This part joins the wrist of a light robot arm to the servo that rolls its claw. Datum: the middle of the wrist axis; x forward along the hand, y to the left, in mm.

1. The wrist servo's two horns face outward, 48 apart along y. Each has four M3 threads on a 14 circle, at 45°. Only one horn is driven, and the other idles; the servo can be mounted either way round. The servo's nose sweeps a radius of 12.
2. A camera bracket fits over the outside under the same screws, its inner faces 52 apart.
3. The roll servo's axis points forward at y −8. Its case is 38 long along x, 20 high, and reaches from y −18 to 22. Horns of 20 diameter stand 5 out at front and back; the front one must stay free.
4. Its front face has M2 threads at y 7 and 15, 6.5 above and below the axis.
5. Peak wrist torque: 3.4 N m. 50 a year.

Between horns 48 mm apart and a camera bracket of 52 there is room for 2 mm on each side. So this is a channel of 2 mm 5052, laser-cut, bent twice and anodised. Its legs end in 12.5 mm radii round the wrist horns.

The web's inner face is at x 59. The roll servo lies against it and reaches back 38 + 5 = 43 mm, to x 16, which clears the wrist servo's nose by 4 mm.

The front horn passes through a 21 mm hole. In a web 25 mm wide that leaves only 2 mm above and below, so I count on just the leg beside the M2 screws. If it takes all the torque, the web sees 3 × 3,400 / (25 × 2²) = 102 MPa in shear, against a yield of about 110. That is tight, so the first piece should be tried with the wrist stalled. The wrist servo must be mounted with its driven horn on the left, beside those screws. From the right, the torque would have to pass the strips above and below the hole, with 3,400 / 23 = 148 N on each. At 6 mm from the hole's middle, where a strip is 3.9 mm wide, that bends it with 148 × 6 / (3.9 × 2² / 6) = 340 MPa, against a tensile yield of about 190. Each leg also has holes of 4 and 6 mm.

The model, in CadQuery:

```python
"""Hand bracket."""

import cadquery as cq

CLEAR = {2: 2.4, 3: 3.4}
THIN = 2
HORN_UP = 5
SMALL = dict(half=19, horn=20, circle=14, holes=[(x, z) for x in (-15, -23) for z in (-6.5, 6.5)])
SMALL_W = 25
HAND_WEB, ROLL_Y = 59, -8
HORN_HOLE = SMALL["horn"] + 1


def channel(web, tips, half, width):
    """A 2 mm channel: its web's inside at x = web, its legs' insides at y = +-half, out to x = tips."""
    outer = (
        cq.Workplane("XY")
        .box(web + THIN - tips, 2 * (half + THIN), width, centered=(False, True, True))
        .edges("|Z and >X")
        .fillet(2 * THIN)
    )
    inner = (
        cq.Workplane("XY")
        .box(web - tips, 2 * half, width, centered=(False, True, True))
        .edges("|Z and >X")
        .fillet(THIN)
    )
    return outer.cut(inner).translate((tips, 0, 0))


def wrist_leg(web, holes):
    """Side outline of the bracket, with the holes in a leg that is screwed to a horn."""
    r = SMALL_W / 2
    leg = (
        cq.Workplane("XZ")
        .moveTo(0, -r)
        .lineTo(web + THIN, -r)
        .lineTo(web + THIN, r)
        .lineTo(0, r)
        .threePointArc((-r, 0), (0, -r))
        .close()
        .pushPoints([(0, 0)])
        .circle(3)
        .polarArray(SMALL["circle"] / 2, 45, 360, 4)
        .circle(CLEAR[3] / 2)
    )
    for x, diameter in holes:
        leg = leg.pushPoints([(x, 0)]).circle(diameter / 2)
    return leg.extrude(2 * SMALL["half"], both=True)


def make_hand_bracket():
    bracket = channel(HAND_WEB, -SMALL_W / 2, SMALL["half"] + HORN_UP, SMALL_W)
    bracket = bracket.intersect(wrist_leg(HAND_WEB, [(22, 4), (31, 6)]))
    web_holes = (
        cq.Workplane("YZ")
        .workplane(offset=HAND_WEB)
        .pushPoints([(ROLL_Y, 0)])
        .circle(HORN_HOLE / 2)
        .pushPoints([(ROLL_Y - x, z) for x, z in SMALL["holes"]])
        .circle(CLEAR[2] / 2)
        .extrude(THIN)
    )
    return bracket.cut(web_holes)


result = make_hand_bracket()
```
